Two 6004 ball bearings (20 × 42 × 12 mm) carry the spindle that turns an ice cream beater at 222 rpm. Their outer rings are held 33 mm apart by a sleeve with a bore of 36 mm. The part wanted keeps the inner rings, whose shoulders are 27 mm across, at the same distance on the 20 mm spindle while an end screw clamps the whole row with up to 15 kN. Some damp can reach it from the freezer's side, and 200 a year are needed.

Length is what matters: if this sleeve were shorter than the outer one, the end screw would squeeze the balls sideways. I turn it from hollow stainless bar and face both ends, 33 mm long, so the faces are square and the rings don't tilt. An ordinary turning tolerance of 0.1 mm or more won't do here: I face the sleeve to within 0.02 mm of the outer one's length and check both with a micrometer. The bearings' own end play takes up that much. Stainless steel won't rust in the damp.

The bore is 20.2 mm. It slips over the spindle by hand and leaves the centring to the bearings. The outside is 26 mm, so the sleeve presses only on the inner rings' 27 mm shoulders and turns 5 mm clear of the outer sleeve.

Small 0.3 mm chamfers take the burr off the outer edges and reduce the end faces to 186 mm². The inner rings' rounded bore edges, up to 22 mm across, leave at least 127 mm² of that touching. At 15 kN that is 118 MPa, still well below the steel's yield of about 205 MPa.

The model, in FreeCAD:

```python
"""Inner spacer."""

import FreeCAD as App
import Part
from FreeCAD import Vector

BEARING, BEARING_YS = (20, 42, 12), (563, 608)  # 6004


def profile(*points):
    """The half section (radius, z) of a round piece."""
    corners = [Vector(r, 0, z) for r, z in points]
    return Part.Face(Part.makePolygon(corners + corners[:1]))


d = 26
bore = BEARING[0] + 0.2
length = BEARING_YS[1] - BEARING_YS[0] - BEARING[2]

section = profile((bore / 2, 0), (d / 2 - 0.3, 0), (d / 2, 0.3), (d / 2, length - 0.3), (d / 2 - 0.3, length), (bore / 2, length))
piece = section.revolve(Vector(0, 0, 0), Vector(0, 0, 1), 360)

result = piece
Part.show(result)
```
